Job: carry the ball bearing and shaft seal of a mower's drive wheel on the side of a plastic tub, and keep mud and water out.

Everything is measured outward (z) from the tub's seat, on the wheel's axis. The seat is 78 × 55. A 3 mm steel plate covers it, and your part clamps that plate. Four bosses, 9 across with pilots for 4.2 screws, stand at (±28, ±17) up to z 8. Four gearbox screw heads reach radius 20 and z 5.2. A 45 × 2 O-ring seals against the plate.

The bearing is a 6902 (15 × 28 × 7) at z 32 to 39, held by a DIN 472 circlip on its inner side. The seal, 14 × 28 × 7, goes outside it. The axle turns inside your part: it is 20 across up to z 28, and carries a circlip 21.5 across at z 39 to 40. The wheel begins at z 53. Between z 20 and 24 a floating shell has an opening of radius 28 and shifts 5 any way.

Worst load: 630 N radial at the bearing. 20,000 a year.

A 630 N load on a cantilevered bearing, in constant wet, suits a moulding in PA6-GF30. At the neck (z 15) the tube is 35.3 outside and 29.4 inside. Its stress is 630 × 20.5 × 17.7 / 39,500 = 6 MPa, before counting the four gussets. These taper at 16° and stay within radius 22.2 where the shell passes, so its 5 mm shift is free.

The flange is weaker than the neck. Behind the O-ring's groove it is only 1.7 thick. Spread round the tube, the load pulls with 630 × 32.5 / (π × 24²) = 11.3 N per mm, 1.5 from the groove's outer edge. That gives 6 × 11.3 × 1.5 / 1.7² = 35 MPa, and perhaps twice as much beside the screws. Damp PA6-GF30 breaks at about 100 MPa, so it holds, but with far less in hand.

The bearing enters from the flange and the seal from outside, with a 3 mm shoulder between them. The bearing's seat is moulded small, then bored to 27.92 for a press fit. The same machining cuts the circlip groove, which a straight core couldn't release. In lasting wet the material swells by 0.3% or more, which uses up the 0.08 of press. The circlip still keeps the bearing in, and its outer ring may sit loose, as the load on that ring doesn't turn.

Sockets of 9.4 fit over the tub's bosses and locate the flange. The bosses stand 5 above the plate, and the sockets are 5.3 deep, to z 8.3: at just 5, a boss 0.1 too tall would hold the flange off, and the plate wouldn't be clamped. The sockets' roofs are 2.9 thick. The O-ring's groove is 1.5 deep and lies inside the screws, so their holes need no seal. The end at z 49 clears the wheel by 4.

The part in FreeCAD (millimetres):

```python
"""Bearing housing. The bearing goes in from the flange, the seal from the other end."""

import math
import FreeCAD as App
import Part
from FreeCAD import Vector

SIDES = (1, -1)  # left, right
WALL = 3.2  # flange; the sockets' roofs are thinner by STUB_GAP
THIN_WALL = 2.5  # gussets
RIB = 1.8
ROOT_R = 1
DRAFT = 1
LEAST_DRAFT = 0.6
LARGE_CLEAR = 4.5
PRESS_FIT = 0.08  # of a bearing or bush in its seat
PAD_L = 78
PAD_W = 55
DRIVE_RING_D = 45
RING_GROOVE_W = 2.7
RING_GROOVE_H = 1.5
RING_STRETCH = 0.3
PLATE_T, PLATE_CORNER_R = 3, 6
STUB_PITCH, STUB_D, STUB_L = (56, 34), 9, 8  # screw bosses on the seat, which also locate plate and housing
STUB_GAP = 0.3  # over each boss, so that the flange always clamps the plate
BEARING_OD = 28
BEARING_W = 7
BEARING_Z = 32
BORE_GROOVE_D = 29.4
BORE_GROOVE_W = 1.3
GROOVE_EDGE = 2.2
SHOULDER_Z, SHOULDER_D, SHOULDER_T = BEARING_Z + BEARING_W, 25.2, 3
LIP_SEAL_OD = 28
LIP_SEAL_W = 7
LIP_SEAL_Z = SHOULDER_Z + SHOULDER_T


def slope(angle):
    return math.tan(math.radians(angle))


def polar(r, angle):
    return r * math.cos(math.radians(angle)), r * math.sin(math.radians(angle))


def drafted(length, width, z0, z1, draft=DRAFT, corner=0):
    """The plate laid at z0 and drawn to z1, narrowing by the draft."""
    inset = abs(z1 - z0) * slope(draft)
    top = plate(length - 2 * inset, width - 2 * inset, z1, corner - inset if corner else 0)
    return Part.makeLoft([plate(length, width, z0, corner), top], True, True)


def peg(d, z0, z1, draft=LEAST_DRAFT):
    """A round boss or core pin, d across at z0 and narrowing toward z1."""
    base, axis, length = Vector(0, 0, z0), Vector(0, 0, z1 - z0), abs(z1 - z0)
    if draft:
        return Part.makeCone(d / 2, d / 2 - length * slope(draft), length, base, axis)
    return Part.makeCylinder(d / 2, length, base, axis)


def is_level(shape, z):
    return abs(shape.BoundBox.ZMin - z) < 0.01 and abs(shape.BoundBox.ZMax - z) < 0.01


def edges_at(shape, z):
    """The edges that lie at this height."""
    return [edge for edge in shape.Edges if is_level(edge, z)]


def roots(shape, z):
    """The edges round all that stands on the level face at this height."""
    return [edge for face in shape.Faces if is_level(face, z)
            for wire in face.Wires if not wire.isSame(face.OuterWire)
            for edge in wire.Edges]


def plate(length, width, z, corner=0):
    """A rectangle with round corners, as a wire at this height."""
    x, y = length / 2 - corner, width / 2 - corner
    points = [Vector(x, y, z), Vector(-x, y, z), Vector(-x, -y, z), Vector(x, -y, z)]
    if not corner:
        return Part.makePolygon(points + points[:1])
    arcs = [Part.makeCircle(corner, p, Vector(0, 0, 1), 90 * i, 90 * i + 90) for i, p in enumerate(points)]
    edges = []
    for arc, following in zip(arcs, arcs[1:] + arcs[:1]):
        edges += [arc, Part.makeLine(arc.valueAt(arc.LastParameter), following.valueAt(following.FirstParameter))]
    return Part.Wire(edges)


def rib(start, end, z0, z1, thick=RIB):
    """A rib between two points in plan, rooted at z0."""
    start, end = Vector(*start, 0), Vector(*end, 0)
    run = end - start
    body = drafted(run.Length, thick, z0, z1, LEAST_DRAFT)
    body.Placement = App.Placement((start + end) * 0.5, App.Rotation(Vector(0, 0, 1), math.degrees(math.atan2(run.y, run.x))))
    return body


def turned(points):
    """A body of revolution about z from its (r, z) corners."""
    profile = Part.makePolygon([Vector(r, 0, z) for r, z in points + points[:1]])
    return Part.Face(profile).revolve(Vector(0, 0, 0), Vector(0, 0, 1), 360)


def boss(d, z0, z1, draft=LEAST_DRAFT):
    """A peg that stands on the face at z0, with a round corner at its root."""
    sunk = z0 - (0.5 if z1 > z0 else -0.5)
    body = peg(d, z0, z1, draft).fuse(peg(d + 2 * ROOT_R + 0.2, z0, sunk, 0)).removeSplitter()
    return body.makeFillet(ROOT_R, roots(body, z0))


def ring(inner_r, outer_r, z0, z1):
    return turned([(inner_r, z0), (outer_r, z0), (outer_r, z1), (inner_r, z1)])


def ring_groove(bore, z0, z1, stretch=0):
    """The groove in a face for an O-ring of this bore."""
    return ring(bore / 2 + stretch, bore / 2 + stretch + RING_GROOVE_W, z0, z1)


def stub_places():
    return [Vector(a * STUB_PITCH[0] / 2, b * STUB_PITCH[1] / 2, 0) for a in SIDES for b in SIDES]


def bore_groove(r):
    """For the circlip behind the bearing, from this radius outward."""
    return ring(r, BORE_GROOVE_D / 2, BEARING_Z - BORE_GROOVE_W, BEARING_Z)


foot, seat, entry, end = PLATE_T, (BEARING_OD - PRESS_FIT) / 2, BEARING_Z - BORE_GROOVE_W - GROOVE_EDGE, LIP_SEAL_Z + LIP_SEAL_W
lip, neck = LIP_SEAL_OD / 2, foot + 12

housing = drafted(PAD_L, PAD_W, foot, foot + WALL, DRAFT, PLATE_CORNER_R)
housing = housing.fuse(turned([(0, foot), (24, foot), (23.8, foot + 5.5), (seat + 3.7, neck), (lip + 3, end), (0, end)])).removeSplitter()
housing = housing.makeFillet(WALL, edges_at(housing, neck))
housing = housing.makeFillet(ROOT_R, roots(housing, foot + WALL))

# four gussets
ribs = [rib(polar(26, a), polar(-26, a), foot + 1, SHOULDER_Z, THIN_WALL) for a in (0, 90)]
gussets = ribs[0].fuse(ribs[1]).removeSplitter().common(peg(54, foot, SHOULDER_Z, 16))
housing = housing.fuse(gussets).removeSplitter()

stub = boss(STUB_D + 5.4, foot + WALL, STUB_L + WALL)
housing = housing.multiFuse([stub.translated(place) for place in stub_places()]).removeSplitter()
sockets = [peg(STUB_D + 0.4, foot, STUB_L + STUB_GAP), peg(LARGE_CLEAR, STUB_L, STUB_L + WALL, 0)]
housing = housing.cut([socket.translated(place) for place in stub_places() for socket in sockets])

bore = [(20.8, foot), (20.6, foot + 4), (seat + 0.8, foot + 10.6), (seat + 0.4, entry - 1), (seat, entry), (seat, SHOULDER_Z), (SHOULDER_D / 2, SHOULDER_Z)]
bore += [(SHOULDER_D / 2, LIP_SEAL_Z), (lip, LIP_SEAL_Z), (lip, end - 0.8), (lip + 0.3, end), (0, end), (0, foot)]
housing = housing.cut([turned(bore), bore_groove(seat - 1), ring_groove(DRIVE_RING_D, foot, foot + RING_GROOVE_H, RING_STRETCH)])

result = housing.removeSplitter()
Part.show(result)
```
